Each track roller of a slope mower turns on a fixed axle, and we need 480 a year. Measured from the roller's middle, two ball bearings of 20 mm bore sit from 32 to 46 mm on either side, followed by loose sleeves that end at 69 mm against the frame; M12 bolts come in through the frame and reach 18 to 22 mm into each end. Those bolts must clamp sleeves and inner rings tight. Between the bearings the roller's bore is 40 mm, and when the machine crosses a ridge one roller may carry 5.5 kN.

The inner rings need a shoulder to be clamped against, so I start from 25 mm bright bar in C45 and turn only the ends. The middle 64 mm keeps the bar's surface, and the 20.01 mm journals give the rings a light press fit. The axle is 137.6 mm long. Each end stands 0.2 mm short of its sleeve, so the bolt pulls on sleeve and bearing before the axle can touch the frame.

Both ends are tapped M12, 32 mm deep, which leaves spare thread beyond the longest bolt. The thread also hollows the journal, so that is where I check it: 2.75 kN × 30 mm = 82.5 N m on a 20 mm section with a 12 mm hole gives about 120 MPa, comfortable for C45. Zinc plating keeps the ends from rusting into the sleeves.

The model, in OpenSCAD:

```openscad
// Roller axle.

$fn = 96;
eps = 0.01;

half = 58;
bearing_bore = 20;
bearing_width = 14;
bar = 25;             // the axle's diameter
end = 68.8;           // the axle's half length
bolt = 12;
bolt_core = 10.2;
bearing_recess = 12;
bearing_shoulder = half - bearing_recess - bearing_width;
axle_thread = 32;

// Completes a half section that is symmetric about z = 0.
function both_ends(section) = concat(
    section,
    [for (i = [len(section) - 1 : -1 : 0]) [section[i][0], -section[i][1]]]
);

// A roller's axle ends 0.2 short of the sleeves' outer faces, so that the bolts clamp sleeves and inner rings.
module axle_profile() {
    journal = bearing_bore / 2 + 0.005;
    polygon(both_ends([
        [0, end],
        [journal - 1, end],
        [journal, end - 1],
        [journal, bearing_shoulder],
        [bar / 2, bearing_shoulder]
    ]));
}

// A tapped hole, and the tap drill's run-out with its point.
module blind_thread(d, core_d, depth) {
    core = core_d / 2;
    rotate_extrude()
        polygon([
            [0, eps],
            [d / 2, eps],
            [d / 2, -depth],
            [core, -depth],
            [core, -depth - 5],
            [0, -depth - 5 - 0.6 * core]
        ]);
}

module axle() {
    difference() {
        rotate_extrude() axle_profile();
        for (way = [0, 1])
            mirror([0, 0, way])
                translate([0, 0, end])
                    blind_thread(bolt, bolt_core, axle_thread);
    }
}

axle();
```
